An antenna boom on a satellite swings out through 90° and locks. This piece joins its tube to the hinge shaft. The shaft's axis is the datum, with the boom shown open, pointing up.
- Shaft: 8 mm, with a 4 mm cross pin 4 mm off the piece's mid-plane. Room along the shaft: 16.4 mm.
- Boom tube: 12 mm outside, 9 mm inside, starting 32 mm up. A 2 mm antenna cable enters it from the side.
- A stop bolt's head lies 17.5 mm to the left and 6.2 mm below.
- A latch leaf lies 12 mm below. A 3 mm pin pressed into this piece must drop into its hole, and a 2 mm tool must reach the leaf's tip, about 11 mm to the left, from above.
- A 3 mm pin on this piece takes the opening spring, 14.5 mm from the axis.
- Loads: 3 N m about the shaft; 1 N m of bending from the spin.
- Two a year.

So many functions meet here that one milled block beats an assembly. In 6061-T6 the loads are slight: 3 N m on the 16 mm square arm with its 12.1 mm socket gives about 5 MPa. The interfaces set the sizes.

The hub is 18 mm across and 16 mm wide, filling its lane with 0.2 mm of play at each end. The arm reaches 52 mm up and takes 20 mm of the tube, with 0.05 mm all round for adhesive. Below the socket, a 7 mm way meets an 8 mm cross hole, so the cable enters from the side without a sharp turn.

Opposite the swing a heel reaches 21 mm out and lands on the stop bolt. A 2.5 mm hole through the heel guides the release tool onto the leaf. The cross pin's hole goes right through, so that the pin can be driven out again. Inside corners have a 3.2 mm radius for the cutter, and the profile and bore are cut from one side, which keeps them square to each other.

CAD program (build123d, mm):

```python
"""Boom knuckle. The shaft's axis is z; the open boom points up along +y, and left is -x."""

from build123d import *

LEDGE_Y = -9
HUB_R = 9
HUB_W = 16
SHAFT_D = 8
CROSS_PIN_D = 4
CROSS_PIN_Z = -4
STOP_HEAD = 2.8
HEEL_X = -21
HEEL_TOP = 5
HEEL_Y = LEDGE_Y + STOP_HEAD
LATCH_D = 3
RELEASE_D = 2.5
RELEASE_AT = (10.7, 2.5)
LEG_DEG = 225
LEG_PIN_AT = 10
LEG_PIN_D = 3
LEG_PIN_L = 16
KNUCKLE_L, SOCKET_L, CABLE_WAY, CABLE_WAY_AT = 52, 20, 8, 25
TUBE_D = 12
BOND = 0.1
DOWN = (Align.CENTER, Align.CENTER, Align.MAX)


def seat(at, z, x=None):
    return Location(Plane(at, x_dir=x, z_dir=z))


def along_arm(hinge, angle, distance=0):
    """z along an open arm, y along the shaft."""
    return hinge * Rot(0, 0, angle) * seat((distance, 0, 0), (1, 0, 0), (0, 1, 0))


def drilled(seats, d, reach=14):
    with Locations(*seats):
        Hole(d / 2, reach)


def outline(points, mode=Mode.ADD):
    turning = sum(a[0] * b[1] - a[1] * b[0] for a, b in zip(points, points[1:] + points[:1]))
    return Polygon(*(points if turning > 0 else points[::-1]), align=None, mode=mode)


CROSS_PIN, LATCH = seat((0, 0, CROSS_PIN_Z), (1, 0, 0)), seat((0, -HUB_R, 0), (0, -1, 0))
LEG_PIN = Rot(0, 0, LEG_DEG) * Pos(-LEDGE_Y + LEG_PIN_D / 2, -LEG_PIN_AT)


def hinge_arm(angle, bar):
    """A hub with its heel for the stop bolt, and the bar (along, across) that leaves it at the open angle."""
    with BuildPart() as part:
        with BuildSketch():
            Circle(HUB_R)
            outline([(0, HEEL_Y), (0, HEEL_TOP), (HEEL_X + 7, HEEL_TOP), (HEEL_X, HEEL_TOP - 7), (HEEL_X, HEEL_Y)])
            outline([tuple(Vector(p).rotate(Axis.Z, angle))[:2] for p in bar])
            offset(amount=3.2)
            offset(amount=-3.2)  # leaves the cutter's radius in the inside corners
        extrude(amount=HUB_W / 2, both=True)
        Hole(SHAFT_D / 2)
        with Locations(LEG_PIN * Pos(0, 0, HUB_W / 2)):
            Cylinder(LEG_PIN_D / 2, LEG_PIN_L / 2, align=DOWN, mode=Mode.SUBTRACT)
        drilled([CROSS_PIN], CROSS_PIN_D, 1 - HEEL_X)  # right through, so that a drift finds the shaft's hole and a punch drives the pin out
    return part.part


KNUCKLE_BAR = [(0, -HUB_W / 2), (KNUCKLE_L, -HUB_W / 2), (KNUCKLE_L, HUB_W / 2), (0, HUB_W / 2)]
angle = 90
bar = KNUCKLE_BAR

with BuildPart() as part:
    add(hinge_arm(angle, bar))
    with Locations(along_arm(Pos(), angle, KNUCKLE_L)):
        Cylinder((TUBE_D + BOND) / 2, SOCKET_L, align=DOWN, mode=Mode.SUBTRACT)
        Cylinder((CABLE_WAY - 1) / 2, KNUCKLE_L - CABLE_WAY_AT, align=DOWN, mode=Mode.SUBTRACT)
    drilled([Rot(0, 0, angle) * Pos(CABLE_WAY_AT, 0)], CABLE_WAY)
    drilled([LATCH], LATCH_D, HUB_R)
    drilled([Rot(0, 0, angle) * seat((0, *RELEASE_AT), (1, 0, 0))], RELEASE_D)  # a 2 mm pin through the heel presses the leaf off the latch

result = part.part
```
